Five thin leads pass through a wall inside a robot's forearm, packed in a slit rubber block. Two of this part, face to face, close the block so that it seals and grips.

Datum: the block's centre on the wall; u along the row of leads, v across it.

- The block is 32.5 x 13.5 mm when free and 10 mm thick. It must be closed to 32 x 12 mm, with corners of 4 mm radius. That takes up to 500 N.
- The leads are finished with plugs, so they are laid in from the side.
- The wall has M3 threads at u = ±25, v = ±4.5, under a flat gasket.
- A round bore of 52.5 mm radius surrounds the place. Its centre is at v = -33, and it widens from 3 mm off the wall.
- Another cable, up to 35 mm thick, passes through the middle of that bore.
- The clamp must be closed on the bench, before it goes onto the wall.
- Needed: 1200 a year.

The leads can't be threaded, so the clamp splits along their row. Each half is 59 x 12 mm and 10 mm thick, flush with the rubber, with half of the 32 x 12 mm opening in it.

To close it on the bench it needs its own screws across the split. Each half has a 3.4 mm hole on one side and an M3 thread on the other, at 19.5 mm from the middle. Two like halves, one turned round, then draw each other shut, and one part number does. Two 3.4 mm foot holes at u = ±25 fix each half to the wall. Between opening, cross hole and foot hole about 2 mm of metal remains.

The outer corners have a 5 mm radius. Square ones would reach 53.8 mm from the bore's centre and foul its 52.5 mm wall; rounded, they reach 51.9.

The halves are laser-cut from 6061-T6 plate, drilled, tapped and clear-anodised. The metal is easy to tap and adds little weight to the arm.

The model, in FreeCAD:

```python
"""Lead clamp."""

import FreeCAD as App
import Part
from FreeCAD import Vector

X, Y, Z = Vector(1, 0, 0), Vector(0, 1, 0), Vector(0, 0, 1)
PITCH = {2.5: 0.45, 3: 0.5, 4: 0.7, 5: 0.8, 6: 1, 8: 1.25, 10: 1.5, 12: 1.75, 16: 2}  # ISO coarse threads
CLEAR = {2.5: 2.9, 3: 3.4, 4: 4.5, 5: 5.5, 6: 6.6, 8: 9, 10: 11}  # ISO 273 clearance holes


def corners(u, v):
    return [(u, v), (-u, v), (-u, -v), (u, -v)]


# Two like halves that cross screws draw shut on a slit rubber. u runs along the split and v across it.
CLAMP_T = 10
quarter = (29.5, 12, 5)  # of the outline
opening = (32, 12, 4)  # length, width, corner radius
cross = (3, 20, 19.5, 12)  # the cross screws: thread, length, u, and v of the seat under their heads
feet = corners(25, 4.5)  # the screws that hold it down
foot_screw = 3


def half_block(u, v, radius):
    """The half at positive v of a block with rounded corners."""
    box = Part.makeBox(2 * u, v, CLAMP_T, Vector(-u, 0, 0))
    edges = [e for e in box.Edges
             if e.BoundBox.ZLength > CLAMP_T / 2 and abs(e.CenterOfMass.y - v) < 0.01]
    return box.makeFillet(radius, edges)


def clamp_blank():
    """The half at positive v."""
    length, width, radius = opening
    return half_block(*quarter).cut(half_block(length / 2, width / 2, radius))


def tapped_hole(at, d, depth):
    """A blind tapped hole along Y. It is drilled three pitches deeper."""
    core = d - PITCH[d]
    floor = depth + 3 * PITCH[d]
    point = 0.18  # the height of the drill's tip, in diameters
    profile = [(0, -1), (d / 2, -1), (d / 2, depth), (core / 2, depth), (core / 2, floor), (0, floor + point * core)]
    points = [at + X * r + Y * y for r, y in profile]
    face = Part.Face(Part.makePolygon(points + [points[0]]))
    return face.revolve(at, Y, 360)


def clamp_holes():
    """A half's foot holes, the hole for its own cross screw, and the thread for the other half's."""
    d, length, u, seat = cross
    holes = [Part.makeCylinder(CLEAR[foot_screw] / 2, CLAMP_T + 2, Vector(x, y, -1), Z) for x, y in feet if y > 0]
    holes.append(Part.makeCylinder(CLEAR[d] / 2, seat + 2, Vector(-u, -1, CLAMP_T / 2), Y))
    holes.append(tapped_hole(Vector(u, 0, CLAMP_T / 2), d, length - seat + 1))
    return holes


half = clamp_blank()
for hole in clamp_holes():
    half = half.cut(hole)

result = half
Part.show(result)
```
